- Holds a motor's power lead to its frame against a 60 N pull and against twisting, and presses a rubber seal.
- Datum: the frame's flat pad, lead axis at the origin, z outward.
- Seal: 10.4 mm across and 5.8 mm high when free; to be held at 5.0 mm, with room to bulge.
- Lead: a metal ferrule is crimped on it. From z 5.0 this has a hexagonal flange, 9.6 mm across flats and 1.2 mm thick, then a round barrel of 8.4 mm.
- Fixing: two M2.5 × 6 pan-head screws at x ±11.5, in threads 3.9 mm deep. Each passes through a brass sleeve, 4 mm across and 2.8 mm long, that stands on the pad.
- About 100 °C, splashed; 30,000 a year.

The hollow has three shapes in line, which one core forms, so a moulding suits it. PBT with 30% glass stands the heat and creeps little.

From the pad up, a round pocket 5.0 mm deep and 11.6 mm across sets the seal's height and leaves it room. Above it, a hexagon of about 9.8 mm across flats keeps the ferrule from turning. The roof over the flange is 1.8 mm thick. A 60 N pull shears it over about π × 9 × 1.8 = 51 mm², little more than 1 MPa.

The hub is 14.6 mm across and 8 mm high. Two ears, 2.8 mm thick, match the brass sleeves, so the screws tighten on metal and the plastic cannot relax under them. The 5 mm heads overlap the ears' holes by only about 0.45 mm all round, which is enough for the seal's push and the pull but leaves little to spare.

The part in OpenSCAD (millimetres):

```openscad
// Lead clamp. Holds the lead's ferrule under its roof, and with it presses the lead seal on the frame.

$fn = 96;

CLAMP_PITCH = 23;
SPACER_HOLE = 4.15;
CLAMP_HUB_D = 14.6;
CLAMP_H = 8;
CLAMP_EAR_D = 7.4;
CLAMP_EAR_H = 2.8;
SEAL_H = 5.8;
SEAL_SQUEEZE = 0.8;
SEAL_POCKET_D = 11.6;
FERRULE_AF = 9.6;
FERRULE_FLANGE = 1.2;
FERRULE_D = 8.4;
FERRULE_AT = SEAL_H - SEAL_SQUEEZE;
EAR_FILLET = 1.5;
DRAFT = 1;
EAR_DRAFT = CLAMP_EAR_H * tan(DRAFT);  // how far the foot's sides lean in at its top
eps = 0.01;

// A solid of revolution from a half section of (diameter, z) points.
module revolved(points) {
    rotate_extrude()
        polygon([for (p = points) [p[0] / 2, p[1]]]);
}

// The drafted bar with round ends that makes both ears.
module ears() {
    hull()
        for (x = [-1, 1] * CLAMP_PITCH / 2)
            translate([x, 0, 0])
                cylinder(h = CLAMP_EAR_H, r1 = CLAMP_EAR_D / 2, r2 = CLAMP_EAR_D / 2 - EAR_DRAFT);
}

// The fillets between the hub and the ear on +x.
module ear_fillets() {
    y = CLAMP_EAR_D / 2 + EAR_FILLET;
    x = sqrt(pow(CLAMP_HUB_D / 2 + EAR_FILLET, 2) - y * y);
    difference() {
        linear_extrude(CLAMP_EAR_H)
            polygon([[0, 0], [x, -y], [x, y]]);
        for (side = [-1, 1])
            translate([x, side * y, -eps])
                cylinder(h = CLAMP_EAR_H + 2 * eps, r1 = EAR_FILLET, r2 = EAR_FILLET + EAR_DRAFT);
    }
}

// The seal's pocket, the hexagon and the mouth for the ferrule, and the spacers' holes.
module clamp_hollows() {
    translate([0, 0, -eps])
        cylinder(h = FERRULE_AT + eps, d1 = SEAL_POCKET_D + 0.16, d2 = SEAL_POCKET_D);
    hex_r = FERRULE_AF / 2 + 0.1;
    translate([0, 0, FERRULE_AT - eps])
        cylinder(h = FERRULE_FLANGE + eps, r1 = hex_r / cos(30),
                 r2 = (hex_r - FERRULE_FLANGE * tan(DRAFT)) / cos(30), $fn = 6);
    translate([0, 0, -eps])
        cylinder(h = CLAMP_H + 2 * eps, r1 = FERRULE_D / 2 + 0.2, r2 = FERRULE_D / 2 + 0.08);
    for (x = [-1, 1] * CLAMP_PITCH / 2)
        translate([x, 0, -eps])
            cylinder(h = CLAMP_EAR_H + 2 * eps, r1 = SPACER_HOLE / 2 + 0.03, r2 = SPACER_HOLE / 2 - 0.03);
}

difference() {
    union() {
        revolved([
            [0, 0],
            [CLAMP_HUB_D, 0],
            [CLAMP_HUB_D - 2 * EAR_DRAFT, CLAMP_EAR_H],
            [CLAMP_HUB_D - 0.3, CLAMP_EAR_H],
            [CLAMP_HUB_D - 0.4, CLAMP_H - 1.4],
            [CLAMP_HUB_D - 3, CLAMP_H],
            [0, CLAMP_H]
        ]);
        ears();
        ear_fillets();
        mirror([1, 0, 0]) ear_fillets();
    }
    clamp_hollows();
}
```
